Closes the gear room of a 40 × 20 mm servo and mounts it. Heights are from its seam, x from the body's middle.
- Mount: M3 screws, 48 to 49.5 × 10 mm; mounting face at 3.
- Output shaft, 6 mm, x = -10: bearing 6 × 10 × 2.5 from 9.9 up, 305 N sideways. Above it a washer 8.6 × 0.2, then a 6 × 1 O-ring against grit.
- Gear pins, 2 mm, x = 1 and 10.2: brass bushes 4 × 2.2 mm from 9.6 and 11.2 up; 250 N.
- Gears: 17 mm across at x = -10, up to 6.6; 14.9 at x = 1, up to 9.5; at x = 10.2, 15.2 up to 2.1, 9.6 up to 6.6 and 5.2 up to 11.1.
- Shaft's stop lug: 2.4 wide, 7.3 reach, height 6.6 to 9.5. Stop it 95° each side of -x, at 2.35 N·m.
- Gear deck's rim: 37.64 × 17.64 mm, up to 1.6, to be held in line. The deck's four corner pads, at the screws and 0.05 above the seam, are to be held down.
- Four M2 screws from below, 35.4 × 15.2 mm, reaching 6 in.
- Height limit 16; round the shaft 15.2, where the arm's hub, 9 mm across, ends. Moulds without side cores. 30,000 yearly.

So many seats in one piece call for moulding, in PA6-GF30 for stiffness, with the mould parted under the tabs. The bearing, washer and O-ring seats get smaller upward, so one core forms them and everything goes in from below. The bearing seat is 9.97 mm for a press fit. The gland is 7.6 × 1.3 mm, which squeezes the O-ring by 20%.

The bushes stand on core pins and are moulded in, in bosses tied by ribs. The roof rises to 14.2 mm only over the gears, and to 14.6 at the shaft. Two stop blocks, 3.6 mm thick, meet the lug flat: 2.35 N·m at 6.2 mm is 380 N on 5.4 mm², about 70 MPa.

The inside is 37.6 × 17.6 mm at the seam, 0.02 mm a side tight on the deck's rim. The screws form their threads in 1.7 mm pilots. The tab holes are 4.6 mm wide and open outward, which covers the range of mounts.

The part in FreeCAD (millimetres):

```python
"""Top cover. z is the height above the servo's bottom face, so the seam is at z = 24."""

import math

import FreeCAD as App
import Part
from FreeCAD import Vector

LENGTH, WIDTH, HEIGHT = 40, 20, 38.6
CORNER_R = 1.6
UPPER_SEAM = 24
SCREW_PITCH = (35.4, 15.2)
SCREW_CLEAR = 2.2
SCREW_PILOT = 1.7
SCREW_BOSS_R = 2
WALL = 1.2
DRAFT = 0.6
PLAY = 0.1  # how far above and below a height its edges are looked for
LEAD_IN, CLEAR = 0.3, 0.3  # chamfer where a piece goes in; gap between a turning piece and a fixed one
SHOULDER, SHOULDER_R = 35.6, 0.4
TAB_SPAN, TAB_WIDTH, TAB_Z, TAB_T, TAB_R, TAB_ROOT_R = 55.2, 18, 27, 2.3, 1.8, 0.3
MOUNT_PITCH, MOUNT_D, MOUNT_STRETCH = (49.2, 10), 4.6, 1.4  # standard servo mount, 48 to 49.5 x 10
EJECTOR_X, EJECTOR_D, EJECTOR_DEPTH = 23.1, 4.1, 0.1
GUSSET = (6, 2.4, 1.2)  # length, height, thickness
HUMP_TOP, HUMP_R, HUMP_END, HUMP_CORNER, HUMP_SLOPE, HUMP_WALL = 38.2, 8.8, 17.4, 3.5, 25, 1.5
HUMP_ROOF, HUMP_BLEND = 1.6, 0.8
COLLAR_R, SHAFT_HOLE = 6.2, 6.4
GLAND_D, GLAND_H = 7.6, 1.3  # squeezes the O-ring by 20%, and is 76% full
RING_RELIEF_D, RING_RELIEF_H = 8.8, 0.3  # only a bearing's outer ring bears on its seat's floor
RIB_T, INNER_R = 1, 0.4
STOP_BLOCK_T, STOP_BLOCK_IN = 3.6, 5.15  # the upper bearing passes between the two stop blocks
WHEEL_3 = (0.4, 36, -0.45, 0.01)
OUTPUT_X = -10
OUTPUT_CENTRES = 11
DOME_CENTRES = 9.2
CENTRE_X = OUTPUT_X + OUTPUT_CENTRES
DOME_X = CENTRE_X + DOME_CENTRES
FACE_1 = 1.2
FACE_2 = 1.5
FACE_3 = 2.4
FACE_4 = 4
PINION_2_FACE = 4.5  # it runs on above wheel 3, so that its bore reaches the line of the two tooth forces' resultant
EDGE, BORE_EDGE = 0.1, 0.15  # lead-in at the O-ring gland's mouth: half its height, and what it adds to the diameter
BUSH_D = 4
BUSH_LENGTH = 2.2
BUSH_PROUD = 0.2
BUSH_BOSS_R = 3.1
BUSH_GROOVE_D, BUSH_GROOVE_Z, BUSH_GROOVE_W = 3.4, 0.6, 0.8  # the nylon flows into it and locks the bush
END_PLAY = 0.1
OUTPUT_FLOAT = 0.1
GEAR_GAP = 0.5  # between gears that pass each other; 0.25 of it is left when both have floated toward each other
DECK_SEAT = 20.3
DECK_T = 2.3
DECK_TOP = DECK_SEAT + DECK_T
GEAR_1_Z = DECK_TOP + BUSH_PROUD + END_PLAY
WHEEL_2_Z = GEAR_1_Z + FACE_1 + GEAR_GAP
GEAR_3_Z = WHEEL_2_Z + FACE_2 + GEAR_GAP
PINION_3_FACE = FACE_4 + GEAR_GAP
WHEEL_3_Z = GEAR_3_Z + PINION_3_FACE
GEAR_TOP = WHEEL_3_Z + FACE_3
DOME_TOP = WHEEL_3_Z - GEAR_GAP
OUTPUT_Z = GEAR_3_Z
UPPER_BUSH_Z = {CENTRE_X: GEAR_TOP + END_PLAY, DOME_X: DOME_TOP + PINION_2_FACE + END_PLAY}
BEARING = (6, 10, 2.5)  # MR106: bore, outside, width
UPPER_BEARING_Z = 33.9
GLAND_Z = UPPER_BEARING_Z + BEARING[2] + RING_RELIEF_H
COVER_FIT = 0.03
STOP_LUG = (7.3, 2.4, 2.9)  # reach, width, height
TRAVEL = 180
OVERTRAVEL = 5
INSIDE = (LENGTH - 2 * WALL, WIDTH - 2 * WALL)
QUARTERS = [(1, 1), (-1, 1), (-1, -1), (1, -1)]
SCREWS = [(i * SCREW_PITCH[0] / 2, j * SCREW_PITCH[1] / 2) for i, j in QUARTERS]
UPPER_BUSHES = [App.Placement(Vector(x, 0, z + BUSH_LENGTH), App.Rotation(Vector(1, 0, 0), 180)) for x, z in UPPER_BUSH_Z.items()]


def tip_d(gear):
    module, teeth, shift, _ = gear
    return module * (teeth + 2 + 2 * shift)


def lean(height, angle=DRAFT):
    """How far a drafted face moves sideways over a height."""
    return height * math.tan(math.radians(angle))


def arc(x, y, z, radius, start, end):
    return Part.makeCircle(radius, Vector(x, y, z), Vector(0, 0, 1), start, end)


def joined(arcs):
    """A closed wire of arcs, each joined to the next by a straight line."""
    edges = []
    for this, following in zip(arcs, arcs[1:] + arcs[:1]):
        edges += [this, Part.makeLine(this.valueAt(this.LastParameter), following.valueAt(following.FirstParameter))]
    return Part.Wire(edges)


def rounded_rectangle(length, width, radius, z):
    x, y = length / 2 - radius, width / 2 - radius
    return joined([arc(i * x, j * y, z, radius, 90 * n, 90 * n + 90) for n, (i, j) in enumerate(QUARTERS)])


def prism(wire, height):
    return Part.Face(wire).extrude(Vector(0, 0, height))


def centred_box(length, width, low, high, x=0):
    return Part.makeBox(length, width, high - low, Vector(x - length / 2, -width / 2, low))


def drafted_box(length, width, low, high):
    """A centred box that narrows upward by DRAFT."""
    x, y, inset = length / 2, width / 2, lean(high - low)
    # a wedge narrows along y, so it is turned to stand along z
    box = Part.makeWedge(-x, low, -y, inset - y, inset - x, x, high, y, y - inset, x - inset)
    box.rotate(Vector(0, 0, 0), Vector(1, 0, 0), 90)
    return box


def edges_at(shape, z):
    return [e for e in shape.Edges if e.BoundBox.ZMin > z - PLAY and e.BoundBox.ZMax < z + PLAY]


def turned(points):
    """A turned piece from the (diameter, z) corners of its half section."""
    corners = [Vector(d / 2, 0, z) for d, z in points]
    return Part.Face(Part.makePolygon(corners + corners[:1])).revolve(Vector(0, 0, 0), Vector(0, 0, 1), 360)


def hump_outline(z, inset=0):
    x, y, corner = HUMP_END - HUMP_CORNER, HUMP_R - HUMP_CORNER, HUMP_CORNER - inset
    return joined([
        arc(x, y, z, corner, 0, 90),
        arc(OUTPUT_X, 0, z, HUMP_R - inset, 90, 270),
        arc(x, -y, z, corner, 270, 360),
    ])


def stop_blocks(low, high):
    """Their faces lie flat on the lug's sides when the output has gone OVERTRAVEL past an end of its travel."""
    angle = 90 - TRAVEL / 2 - OVERTRAVEL
    blocks = []
    for y, turn in ((STOP_BLOCK_T / 2, angle), (-STOP_BLOCK_T / 2 - WIDTH / 2, -angle)):
        block = Part.makeBox(STOP_BLOCK_T, WIDTH / 2, high - low, Vector(STOP_LUG[1] / 2, y, low))
        block.rotate(Vector(0, 0, 0), Vector(0, 0, 1), turn)
        block.translate(Vector(OUTPUT_X, 0, 0))
        blocks.append(block)
    return Part.makeCompound(blocks)


def bush_body(length):
    low, high = BUSH_GROOVE_Z, BUSH_GROOVE_Z + BUSH_GROOVE_W
    corners = [(0, 0), (BUSH_D, 0), (BUSH_D, low), (BUSH_GROOVE_D, low), (BUSH_GROOVE_D, high), (BUSH_D, high), (BUSH_D, length), (0, length)]
    return turned(corners)


ceiling, hump_ceiling = SHOULDER - WALL, HUMP_TOP - HUMP_ROOF
_, bearing_d, bearing_h = BEARING
pocket_z, pocket_top = UPPER_BEARING_Z - OUTPUT_FLOAT, UPPER_BEARING_Z + bearing_h
block_z = OUTPUT_Z + FACE_4 + OUTPUT_FLOAT + CLEAR

inset = lean(SHOULDER - TAB_Z)
outline = rounded_rectangle(LENGTH, WIDTH, CORNER_R, TAB_Z)
shoulder_outline = rounded_rectangle(LENGTH - 2 * inset, WIDTH - 2 * inset, CORNER_R - inset, SHOULDER)
cover = Part.makeLoft([outline, shoulder_outline], True, True)
cover = cover.makeFillet(SHOULDER_R, edges_at(cover, SHOULDER))
cover = cover.fuse(prism(outline, UPPER_SEAM - TAB_Z)).removeSplitter()

# mounting tabs with open holes, gussets and ejector marks
slots = []
for i, j in QUARTERS:
    x, y = i * (MOUNT_PITCH[0] + MOUNT_STRETCH) / 2, j * MOUNT_PITCH[1] / 2
    slot = joined([
        arc(x + MOUNT_STRETCH / 2, y, TAB_Z, MOUNT_D / 2, -90, 90),
        arc(x - MOUNT_STRETCH / 2, y, TAB_Z, MOUNT_D / 2, 90, 270),
    ])
    slots.append(prism(slot, TAB_T))
tabs = prism(rounded_rectangle(TAB_SPAN, TAB_WIDTH, TAB_R, TAB_Z), TAB_T).cut(slots)

gussets = []
for i in (1, -1):
    root, top, y = i * (LENGTH / 2 - WALL / 2), TAB_Z + TAB_T, -GUSSET[2] / 2
    corners = [Vector(root, y, top), Vector(root + i * GUSSET[0], y, top), Vector(root, y, top + GUSSET[1])]
    gussets.append(Part.Face(Part.makePolygon(corners + corners[:1])).extrude(Vector(0, GUSSET[2], 0)))

y = -(WIDTH / 2 - CORNER_R)
bend = TAB_ROOT_R * (1 - math.sqrt(0.5))
right, left = [
    (
        Vector(i * (LENGTH / 2 + TAB_ROOT_R), y, TAB_Z),
        Vector(i * (LENGTH / 2 + bend), y, TAB_Z - bend),
        Vector(i * LENGTH / 2, y, TAB_Z - TAB_ROOT_R),
    )
    for i in (1, -1)
]
tab_root = Part.Wire([
    Part.Arc(*right).toShape(),
    Part.makeLine(right[2], left[2]),
    Part.Arc(left[2], left[1], left[0]).toShape(),
    Part.makeLine(left[0], right[0]),
])
tab_roots = Part.Face(tab_root).extrude(Vector(0, -2 * y, 0))

cover = cover.fuse([tabs, tab_roots] + gussets).removeSplitter()
cover = cover.cut([Part.makeCylinder(EJECTOR_D / 2, EJECTOR_DEPTH, Vector(x, 0, TAB_Z)) for x in (EJECTOR_X, -EJECTOR_X)])

# hump over the gears, and the gear room
hump_inset = lean(HUMP_TOP - SHOULDER, HUMP_SLOPE)
hump = Part.makeLoft([hump_outline(SHOULDER), hump_outline(HUMP_TOP, hump_inset)], True, True)
hump = hump.makeFillet(HUMP_BLEND, edges_at(hump, HUMP_TOP))
collar = Part.makeCone(COLLAR_R + LEAD_IN, COLLAR_R - LEAD_IN, HEIGHT - HUMP_TOP, Vector(OUTPUT_X, 0, HUMP_TOP))
cover = cover.fuse([hump, collar]).removeSplitter()

room = drafted_box(*INSIDE, UPPER_SEAM, ceiling)
room = room.makeFillet(INNER_R, edges_at(room, ceiling))
cover = cover.cut(room)
cover = cover.cut(prism(hump_outline(ceiling, HUMP_WALL), hump_ceiling - ceiling))

# screw bosses; their ends hold the deck down
boss_h, pilot_h = ceiling + WALL / 2 - UPPER_SEAM, ceiling - UPPER_SEAM
bosses, pilots = [], []
for x, y in SCREWS:
    base = Vector(x, y, UPPER_SEAM)
    bosses.append(Part.makeCone(SCREW_BOSS_R, SCREW_BOSS_R + lean(boss_h), boss_h, base))
    pilots.append(Part.makeCone(SCREW_PILOT / 2, SCREW_PILOT / 2 - lean(pilot_h), pilot_h, base))
    pilots.append(Part.makeCone(SCREW_CLEAR / 2, SCREW_CLEAR / 2 - LEAD_IN, LEAD_IN, base))
cover = cover.fuse(bosses).removeSplitter()
cover = cover.cut(pilots)

# bosses for the bearing and the bushes, tied by ribs
bosses = [Part.makeCylinder(COLLAR_R, hump_ceiling - pocket_z, Vector(OUTPUT_X, 0, pocket_z))]
for x, z in UPPER_BUSH_Z.items():
    bosses.append(Part.makeCylinder(BUSH_BOSS_R, hump_ceiling - z - BUSH_PROUD, Vector(x, 0, z + BUSH_PROUD)))
hump_inside = prism(hump_outline(ceiling, WALL), hump_ceiling - ceiling)
rib_z = UPPER_BUSH_Z[DOME_X] + BUSH_PROUD
ribs = [
    centred_box(INSIDE[0], RIB_T, rib_z, hump_ceiling),
    centred_box(RIB_T, INSIDE[1], rib_z, hump_ceiling, DOME_X),
    centred_box(RIB_T, INSIDE[1], ceiling, hump_ceiling, CENTRE_X),
    centred_box(OUTPUT_CENTRES, RIB_T, ceiling, hump_ceiling, CENTRE_X - OUTPUT_CENTRES / 2),
]
cover = cover.fuse(bosses + [rib.common(hump_inside) for rib in ribs]).removeSplitter()

# the two blocks that the stop lug meets, grown into wall, roof and bearing boss, and clear of gear 3
lower_blocks = stop_blocks(block_z, ceiling).common(centred_box(*INSIDE, block_z, ceiling))
lower_blocks = lower_blocks.cut([
    Part.makeCylinder(STOP_BLOCK_IN, ceiling - block_z, Vector(OUTPUT_X, 0, block_z)),
    Part.makeCylinder(tip_d(WHEEL_3) / 2 + CLEAR, ceiling - block_z, Vector(CENTRE_X, 0, block_z)),
])
upper_blocks = stop_blocks(ceiling, hump_ceiling).common(hump_inside)
cover = cover.fuse(lower_blocks).removeSplitter()
cover = cover.fuse(upper_blocks).removeSplitter()

# seats: bearing, seal washer, O-ring and bushes
seat_d, gland_top = bearing_d - COVER_FIT, GLAND_Z + GLAND_H
bore = [(0, pocket_z), (2 * STOP_BLOCK_IN, pocket_z), (seat_d, pocket_z + LEAD_IN), (seat_d, pocket_top),
        (RING_RELIEF_D, pocket_top), (RING_RELIEF_D, GLAND_Z), (GLAND_D + BORE_EDGE, GLAND_Z), (GLAND_D, GLAND_Z + 2 * EDGE),
        (GLAND_D, gland_top), (SHAFT_HOLE, gland_top), (SHAFT_HOLE, HEIGHT), (0, HEIGHT)]
cover = cover.cut(turned(bore).translated(Vector(OUTPUT_X, 0, 0)))
cover = cover.cut([bush_body(BUSH_LENGTH).transformed(place.toMatrix()) for place in UPPER_BUSHES])

result = cover.removeSplitter()
Part.show(result)
```
